- Carries 10 L of spray liquid under a drone; it may be filled to the brim, 130 N.
- Datum: the ground under the aircraft's centre; nose toward -y.
- Hangs on four M6 bolts at x ±103, y ±92, below a tray at z 368. Each bolt has a 10 mm sleeve, 25 mm long, and under that a 30 mm washer.
- Battery in the tray above; it needs air beneath.
- Openings: filler neck, 96 mm, at y -326 on a flat 110 mm across; outlet, 32 mm, at y 16 and float switch, 16 mm, at y 57, both in the floor.
- Pump plate under the nose: four M4 inserts (5 mm holes, 9.5 mm deep), 88 x 72 mm apart, centred near y -180, on one flat.
- Must drain at 5 degrees nose down, damp slosh, and show its level.
- Room: x ±150, y -400 to 370, above z 170.
- 300 a year, outdoors, crop chemicals.

A closed hollow shape, 300 times a year, suits rotational moulding: the mould is cheap and there is no core. HDPE resists the chemicals and lets the level show through. The wall is 2.5 mm.

The floor falls to the outlet by 8.5 degrees from the front and 4 degrees from the rear, so 5 degrees nose down still leaves 3.5 degrees of fall. The front slope is flat and takes the pump plate's inserts in moulded bosses. Above this narrow keel two wings add volume, 280 mm wide. Two waists pinch the keel to 52 mm and slow the liquid running fore and aft.

At each bolt a pocket rises from below to a ledge 25 mm under the deck. The bolt's sleeve passes through a 13 mm moulded way and takes the preload, so the plastic is not clamped. It carries the tank's load, on average 130 / 4 = 33 N of liquid on each washer.

A trough in the deck, 128 mm wide, stiffens it and lets air under the battery. Ticks mark every 2 L; that for 10 L is twice as long. The one for 2 L, at z 232, stands behind the others, at y -236 to -220 on the upright side of the keel. At their place, y -270 to -286, the floor has already risen to z 233 and more, so the tick would miss the tank. The keel narrows to the rear at y -236 to -220, so this tick lies inside the line of the others, at x -72 at its middle, and is turned to -3.6 degrees, where the others stand at 7; on their line it would lie 3 to 6 mm outside the wall.

The part in build123d (millimetres):

```python
"""Tank."""

import functools
import math
from build123d import *

TANK_WALL = 2.5
TANK_FLOOR, TANK_DECK, TANK_SEAT = 182, 368, 404
TANK_CORNER, TANK_BILGE, TANK_EDGE, TANK_SWEEP = 30, 16, 8, 60
FILLER_Y, NOSE_R, NOSE_ANGLE = -326, 64, 7
CHIN_Y, CHIN_ANGLE = -252, 42  # the floor rises to the nose from here
TAIL_HALF, TANK_TAIL, TAIL_TOP = 36, 345, 302
WING_HALF, WING_SPAN, WING_SWEEP, WING_Z, WING_FALL = 140, (-118, 193), 25, 288, 8
SUMP_SPAN, KEEL_FALL, TAIL_FALL = (-22, 78), 8.5, 4  # the floor falls to the sump from both ends
WAIST_Y, WAIST_HALF, WAIST_MOUTH, WAIST_ROOT, WAIST_R = (-42, 104), 26, 46, 22, 10  # two waists in the keel are baffles
BEAD_Z, BEAD_H, BEAD_PROUD, BEAD_FLANK = 277, 10, 9, 25  # a bumper round the tail's end
STEP_Y, STEP_L, STEP_X, STEP_Z, STEP_R, STEP_EDGE = -186, 72, 54, 328, 12, 6  # steps in the deck's edges
TROUGH_W, TROUGH_Y, TROUGH_Z = 128, -135, 320  # a trough stiffens the deck and lets air under the battery
LEDGE_H, POCKET_D, BOLT_WAY, BOLT_FLARE = 25, 42, 13, 4  # the bolts go through moulded sleeves, up from pockets under the wings
LEVELS, LEVEL_Y, LEVEL_TICK = (232, 265, 290, 308, 331), -262, (16, 2, 0.5)  # a tick for every 2 L; that for 10 L is twice as long
LOW_TICK_AT, LOW_TICK_TURN = (-72.06, -228), -3.6  # the tick for 2 L stands behind the others, where the floor is still below it
FILLER_D = 104
SUMP_Y = 16
SUMP_D = 40
NECK_WALL = 6
NECK_LIP = 2
FILLER_BORE, SUMP_BORE = (d - 2 * (NECK_WALL - NECK_LIP) for d in (FILLER_D, SUMP_D))  # the tank's openings
INSERT_D, INSERT_L, INSERT_SPARE = 5, 8, 1.5  # pockets for the pump plate's M4 brass inserts, at the hole size that their maker asks for, with spare depth
FLOAT_AT, FLOAT_D = (0, 57), 16
HANGER_X = 103
HANGER_Y = 92
PUMP_INSERTS = [(x, y) for x in (-44, 44) for y in (-216, -144)]


def tan(degrees):
    return math.tan(math.radians(degrees))


def sin(degrees):
    return math.sin(math.radians(degrees))


UP = (Align.CENTER, Align.CENTER, Align.MIN)
DOWN = (Align.CENTER, Align.CENTER, Align.MAX)


def outline(points, radii=()):
    """A face through the points; radii are (index of a corner, radius)."""
    with BuildSketch(mode=Mode.PRIVATE) as sketch:
        with BuildLine():
            Polyline(*points, close=True)
        make_face()
        for index, radius in radii:
            fillet(sketch.vertices().sort_by_distance((*points[index], 0))[0], radius)
    return sketch.sketch


def sharp_edges(solid, below=math.inf):
    normals = {}
    for face in solid.faces():
        for edge in face.edges():
            normals.setdefault(edge, []).append(face.normal_at(edge @ 0.5))
    return [edge for edge, sides in normals.items() if sides[0].get_angle(sides[-1]) > 5 and edge.center().Z < below]


def tank_outlines(high):
    """The keel from above and from the side, and the wings from above and from the front."""
    apex = FILLER_Y - NOSE_R / sin(NOSE_ANGLE)
    widest = (CHIN_Y - apex) * tan(NOSE_ANGLE)

    def flank(y):
        return widest + (TAIL_HALF - widest) * (y - CHIN_Y) / (TANK_TAIL - CHIN_Y), y

    waists = [p for y in WAIST_Y for p in (flank(y - WAIST_MOUTH / 2), (WAIST_HALF, y - WAIST_ROOT / 2), (WAIST_HALF, y + WAIST_ROOT / 2), flank(y + WAIST_MOUTH / 2))]
    half, radii = [flank(CHIN_Y), *waists, flank(TANK_TAIL)], [200, *[TANK_BILGE + 2, WAIST_R, WAIST_R, TANK_BILGE + 2] * 2, TANK_CORNER]
    chin, end, back = TANK_FLOOR + (SUMP_SPAN[0] - CHIN_Y) * tan(KEEL_FALL), SUMP_SPAN[1] + 300, WING_SPAN[1] - 50
    wide, rise = 2 * WING_HALF, WING_HALF * tan(WING_FALL)
    return (outline([(0, apex), *half, *((-x, y) for x, y in half[::-1])], enumerate([NOSE_R, *radii, *radii[::-1]])),
            outline([(CHIN_Y - 200, chin + 200 * tan(CHIN_ANGLE)), (CHIN_Y, chin), *((y, TANK_FLOOR) for y in SUMP_SPAN), (end, TANK_FLOOR + 300 * tan(TAIL_FALL)),
                     (end, TAIL_TOP), (back, TAIL_TOP), (back, high), (CHIN_Y - 200, high)], [*enumerate([TANK_SWEEP] * 3, 1), (6, TANK_EDGE)]),
            outline([(0, WING_SPAN[0] - WING_HALF * tan(WING_SWEEP)), *((WING_HALF, y) for y in WING_SPAN), *((-WING_HALF, y) for y in WING_SPAN[::-1])], enumerate([TANK_CORNER] * 5)),
            outline([(0, WING_Z - rise), (wide, WING_Z + rise), (wide, high), (-wide, high), (-wide, WING_Z + rise)], [(0, TANK_SWEEP)]))


@functools.cache
def tank_form(inset):
    """The tank as a solid, inset under its outer skin."""
    deck, seat, ledge, high = TANK_DECK - inset, TANK_SEAT - inset, TANK_DECK - LEDGE_H + inset, 500
    keel_plan, keel_side, wing_plan, wing_front = (offset(view, -inset, mode=Mode.PRIVATE) if inset else view for view in tank_outlines(high))
    slope = 60  # the filler's tower falls to the deck
    brow = NOSE_R + 12 - inset * tan(slope / 2)
    foot = brow + (seat - deck) / tan(slope)
    tower = outline([(0, seat), (brow, seat), (foot, deck), (700, deck), (700, 0), (0, 0)], [(1, 14 - inset), (2, 14 + inset)])
    with BuildPart() as recesses:
        with Locations([(s * (STEP_X + 50), STEP_Y, STEP_Z - inset) for s in (1, -1)]):
            Box(100 + 2 * inset, STEP_L + 2 * inset, 120, align=UP)
        with Locations((0, TROUGH_Y + 300, TROUGH_Z - inset)):
            Box(TROUGH_W + 2 * inset, 600 + 2 * inset, 120, align=UP)
        fillet(recesses.edges(), STEP_R + inset)
    with BuildPart() as pocket:
        r, way = POCKET_D / 2 + inset, BOLT_WAY / 2 + inset
        revolve(Plane.XZ * outline([(0, seat), (way, seat), (way, ledge), (r, ledge), (r + 90 * tan(1.5), ledge - 90), (0, ledge - 90)], [(2, BOLT_FLARE - inset), (3, 3 + inset)]))
    with BuildPart() as bead:
        crest, flank, half = TAIL_HALF + BEAD_PROUD + 2 - inset, 18 - inset, BEAD_H / 2 - inset * tan(45 - BEAD_FLANK / 2)
        back = half + flank * tan(BEAD_FLANK)
        revolve(Plane.YZ * outline([(0, -back), (crest - flank, -back), (crest, -half), (crest, half), (crest - flank, back), (0, back)], enumerate([STEP_EDGE - inset] * 2, 2)))
    with BuildPart() as wings:
        extrude(wing_plan, high + 1, dir=(0, 0, 1))
        extrude(Plane.XZ * wing_front, 300, both=True, mode=Mode.INTERSECT)
        fillet(sharp_edges(wings.part, seat), TANK_BILGE - inset)
    with BuildPart() as form:
        extrude(keel_plan, high + 1, dir=(0, 0, 1))
        extrude(Plane.YZ * keel_side, 200, both=True, mode=Mode.INTERSECT)
        fillet(sharp_edges(form.part, high - 10), TANK_BILGE - inset)
        add(wings.part)
        fillet(sharp_edges(form.part, high - 10), TANK_EDGE + inset)
        revolve(Plane((0, FILLER_Y, 0), (0, -1, 0), (-1, 0, 0)) * tower, Axis((0, FILLER_Y, 0), (0, 0, 1)), mode=Mode.INTERSECT)
        fillet(sharp_edges(form.part), TANK_EDGE - inset)
        add(recesses.part, mode=Mode.SUBTRACT)
        with Locations(HANGER_HOLES):
            add(pocket.part, mode=Mode.SUBTRACT)
        fillet(sharp_edges(form.part), STEP_EDGE - inset)
        add(Pos(0, TANK_TAIL - TAIL_HALF, BEAD_Z) * bead.part)
    return form.part


def rod(start, end, d):
    way = Vector(end) - Vector(start)
    return Solid.make_cylinder(d / 2, way.length, Plane(start, z_dir=way))


def upright(points, d, z0=-600, z1=600):
    """A rod along z at each point."""
    return [rod((x, y, z0), (x, y, z1), d) for x, y in points]


def both_ways(points):
    """The points and their mirror images across x and y."""
    return [(i * x, j * y) for i in (1, -1) for j in (1, -1) for x, y in points]


HANGER_HOLES = both_ways([(HANGER_X, HANGER_Y)])
KEEL = Pos(0, SUMP_SPAN[0], TANK_FLOOR) * Rot(-KEEL_FALL, 0, 0) * Pos(0, -SUMP_SPAN[0], 0)  # the floor ahead of the sump


def insert_seats():
    """Where each insert's mouth lies, with z out of the tank."""
    return [KEEL * Pos(*p, 0) * Rot(180, 0, 0) for p in PUMP_INSERTS]


def tank_marks():
    """The inserts' pockets, and the level ticks on the -x side of nose and keel."""
    length, width, depth = LEVEL_TICK
    with BuildPart(mode=Mode.PRIVATE) as part:
        with Locations(insert_seats()):
            Cylinder(INSERT_D / 2, INSERT_L + INSERT_SPARE, align=DOWN)
        for z in LEVELS[1:]:
            with Locations(Pos(0, FILLER_Y) * Rot(0, 0, NOSE_ANGLE) * Pos(-NOSE_R, LEVEL_Y - FILLER_Y, z)):
                Box(2 * depth, length * (2 if z == LEVELS[-1] else 1), width, align=(Align.CENTER, Align.MAX, Align.CENTER))
        with Locations(Pos(*LOW_TICK_AT, LEVELS[0]) * Rot(0, 0, LOW_TICK_TURN)):
            Box(2 * depth, length, width)
    return part.part


outer, inner, marks = tank_form(0), tank_form(TANK_WALL), tank_marks()
with BuildPart() as boss:
    r, end = INSERT_D / 2 + TANK_WALL - 0.1, -INSERT_L - INSERT_SPARE - TANK_WALL
    revolve(Plane.XZ * outline([(0, -1), (r + 3, -1), (r + 3, -TANK_WALL), (r, -TANK_WALL), (r, end), (0, end)], [(3, 2), (4, 3)]))
with BuildPart() as part:
    add(outer)
    add(inner, mode=Mode.SUBTRACT)
    with Locations(insert_seats()):
        add(boss.part)
    add(marks, mode=Mode.SUBTRACT)
    add(upright([FLOAT_AT], FLOAT_D, z1=TANK_FLOOR + 5) + upright([(0, SUMP_Y)], SUMP_BORE, z1=TANK_FLOOR + 5), mode=Mode.SUBTRACT)
    add(upright([(0, FILLER_Y)], FILLER_BORE, TANK_SEAT - 5), mode=Mode.SUBTRACT)

result = part.part
```
